On a 30 mm pin in a grapple jaw, a cylinder's eye, 54 mm across, must stay in its place along the pin although on one side the nearest lever's face is 44.1 mm away. This part fills that space and leaves the eye 1 mm of play; it belongs to the lever, whose end is rounded at 32 mm about the pin. The pin is held by the levers and shouldn't bear here, side thrust is slight, the place is muddy, and 300 are needed a year.

A loose sleeve would do the job but could drop out when the pin is drawn. This one is a plain ring to be welded to the lever, so it stays put and lines up the pin on the way back in.

The length is 43.1 mm, which is the gap less 1 mm of play. The bore is 30.5 mm: about half a millimetre over the pin, enough that the pin passes freely after the weld has pulled the ring slightly.

At 50 mm outside, it meets nearly the whole face of the 54 mm eye and leaves a 7 mm ledge on the lever for the fillet weld. It is turned from S355 bar, which welds readily, with both ends faced square and all edges broken by 0.8 mm.

The part in CadQuery (millimetres):

```python
"""Long spacer."""

import cadquery as cq

THICK = 7.94
SIDE_PLAY = 1
LEAD_IN = 0.8
BUSH_D = 34
EYE = (54, BUSH_D, 36)
SPACER_D = 50
SPACER_BORE = 30.5
CYLINDER_Y = 36
LINK_Y = -53


def ring(outside, bore, length, edge=LEAD_IN):
    return (
        cq.Workplane("XY")
        .circle(outside / 2)
        .circle(bore / 2)
        .extrude(length)
        .faces("|Z")
        .edges()
        .chamfer(edge)
    )


OUTER_MID_Y = LINK_Y + EYE[2] / 2 + SIDE_PLAY  # the -y face of the lever that the ring is welded to; y runs along the pin
LONG_SPACER = (SPACER_D, SPACER_BORE, CYLINDER_Y - EYE[2] / 2 - SIDE_PLAY - OUTER_MID_Y - THICK)

result = ring(*LONG_SPACER)
```
